A bearing pedestal stands on top of a hollow steel beam whose wall is only 8 mm thick. This part goes between them. Datum: the pedestal's centre, x across the beam, y along it.

- Beam top: x -81 to 69, with 20 mm corner radii. It ends at y 155; a cable opening begins at y -358.
- Pedestal and insulation: 84 x 298 mm.
- M12 screws at (±20, ±70) reach 17 mm below the seat.
- Dowels 10 x 35 at (0, ±95), standing 15 mm out.
- A 15 mm cable with a 26 mm rubber grommet comes up at (-59, -92).
- One spare M8 thread at (-39, -162).
- Load: 3.1 kN downwards.
- The seat must be true to the machine's axis after the beam has been welded.
- Quantity: 120 a year.

The beam's 8 mm wall can't hold M12 threads or dowels, so the part is a thick plate that supplies both. At 20 mm it takes the screws' 17 mm of thread, and 20 of the dowels' 35 mm, leaving 15 standing out.

It is laser-cut from S235 with its holes and welded to the beam. The top is then milled with the whole frame, because a face cut before welding would be pulled out of true. The dowel holes are bored right through to 10 mm.

The plate measures 146 × 390 mm with 3 mm corners. Across the beam it stays 2 mm inside both sides, and its edges lie over the rounded corners, where the weld finds a natural groove. That width also leaves 7 mm of steel outside the 26 mm cable hole, which clears the insulation by 4. One end is level with the beam's end.

The model, in FreeCAD:

```python
"""Tailstock pad. The origin is the middle of its underside; the pedestal's centre lies at x 6, y 40."""

import FreeCAD as App
import Part
from FreeCAD import Vector


def grid(xs, ys):
    return [(x, y) for x in xs for y in ys]


BEAM_X = 1180
STATION_Y = 735
BEAM_L = 1780
PAD_W, PAD_L, PAD_T, PAD_R = 146, 390, 20, 3
PAD_Y = (BEAM_L - PAD_L) / 2
PAD_HOLE_AT = (-33, 573)
TAIL_X = 1005
PILLOW_Z = -181
PEDESTAL_W = 78
PEDESTAL_SCREWS = grid((-70, 70), (-20, 20))
PEDESTAL_DOWELS = grid((-95, 95), (0,))
PEDESTAL_FRONT = PILLOW_Z + PEDESTAL_W / 2
HOLDER_W = 40
BRUSH_Z = PEDESTAL_FRONT + HOLDER_W / 2
RETURN_LUG_AT, RETURN_LUG_OFFSET = (68, 0), 24
RETURN_PORT_D = 26
tail_on_beam = lambda x, z: (TAIL_X - z - BEAM_X, STATION_Y - x)
TAIL_PAD_SCREWS = [tail_on_beam(x, PILLOW_Z + y) for x, y in PEDESTAL_SCREWS]
TAIL_PAD_DOWELS = [tail_on_beam(x, PILLOW_Z + y) for x, y in PEDESTAL_DOWELS]
TAIL_PAD_PORT = tail_on_beam(RETURN_LUG_AT[0] + RETURN_LUG_OFFSET, BRUSH_Z)


def bore(at, d, depth, lead):
    """A round cut that goes down from a point, with a lead-in at its mouth."""
    mouth = Part.makeCone(d / 2, d / 2 + lead, lead, at - Vector(0, 0, lead))
    shank = Part.makeCylinder(d / 2, depth - lead, at - Vector(0, 0, depth))
    return shank.fuse(mouth)


pad = Part.makeBox(PAD_W, PAD_L, PAD_T, Vector(-PAD_W / 2, -PAD_L / 2, 0))
pad = pad.makeFillet(PAD_R, [e for e in pad.Edges if e.BoundBox.ZLength > PAD_T / 2])

cuts = []
for d, points in ((12, TAIL_PAD_SCREWS), (8, [PAD_HOLE_AT]), (RETURN_PORT_D, [TAIL_PAD_PORT])):
    for x, y in points:
        cuts.append(Part.makeCylinder(d / 2, PAD_T, Vector(x, y - PAD_Y, 0)))
for x, y in TAIL_PAD_DOWELS:
    cuts.append(bore(Vector(x, y - PAD_Y, PAD_T), 10, PAD_T, 0.5))

result = pad.cut(cuts)
Part.show(result)
```
